- Ties a toy helicopter's flybar to the rotor grip below it, so that the grip follows the bar's tilt.
- At each end is a 1.9 mm nylon ball on a 1 mm neck. The ball centres are 8.5 mm apart, both 6.2 mm from the mast, and the necks point outward from it.
- The pieces that carry the balls begin 1.7 mm behind the ball centres.
- The necks tilt by up to 14° within the joint, once a turn, at up to 4,300 rpm.
- Spin throws the link outward, off the balls, with about 0.02 N.
- It is fitted by hand, without tools, and should come off in a crash rather than break a neck.
- 400,000 a year.

Spin pulls the link in the direction in which it comes off, so each socket has to hold its ball by a lip. The socket is 1.95 mm, which leaves the ball free, and its mouths are 1.8 mm. Pushing a 1.9 mm ball through stretches the mouth by 0.1 / 1.8 = 5.6%, which nylon takes and recovers from.

Both faces of each eye are open and alike, so the link fits either way round. The 0.15 mm chamfers guide the ball and leave the neck room to tilt.

The eyes are 3.2 mm across and 1.2 mm thick, with about 0.6 mm of wall round the socket. They end 0.6 mm behind the ball's centre, well clear of the pieces there. A 0.9 mm rod joins them. The mould parts through the middle, with the socket pins fixed in its plates, and the eyes stretch off them without a slide.

The part in FreeCAD (millimetres):

```python
"""Link. The sockets lie at the origin and at x = LINK_L."""

import FreeCAD as App
import Part
from FreeCAD import Vector

FINE_LEAD_IN = 0.15
SOCKET_D, SOCKET_MOUTH = 1.95, 1.8  # the ball stretches the mouth by under 6%
LINK_L, LINK_T, LINK_EYE, LINK_D = 8.5, 1.2, 3.2, 0.9

ends = [Vector(0, 0, 0), Vector(LINK_L, 0, 0)]

eye = Part.makeCylinder(LINK_EYE / 2, LINK_T, Vector(0, 0, -LINK_T / 2))
eye = eye.makeFillet(0.3, [e for e in eye.Edges if isinstance(e.Curve, Part.Circle)])
other_eye = eye.rotated(Vector(LINK_L / 2, 0, 0), Vector(0, 0, 1), 180)
rod = Part.makeCylinder(LINK_D / 2, LINK_L, ends[0], Vector(1, 0, 0))
link = eye.multiFuse([other_eye, rod]).removeSplitter()

for end in ends:
    link = link.cut(Part.makeSphere(SOCKET_D / 2, end))
    link = link.cut(Part.makeCylinder(SOCKET_MOUTH / 2, LINK_T + 2, end - Vector(0, 0, LINK_T / 2 + 1)))

mouth_edges = [
    e for e in link.Edges
    if isinstance(e.Curve, Part.Circle)
    and abs(e.Curve.Radius - SOCKET_MOUTH / 2) < 1e-4
    and abs(abs(e.CenterOfMass.z) - LINK_T / 2) < 1e-4
]
link = link.makeChamfer(FINE_LEAD_IN, mouth_edges)

result = link
Part.show(result)
```
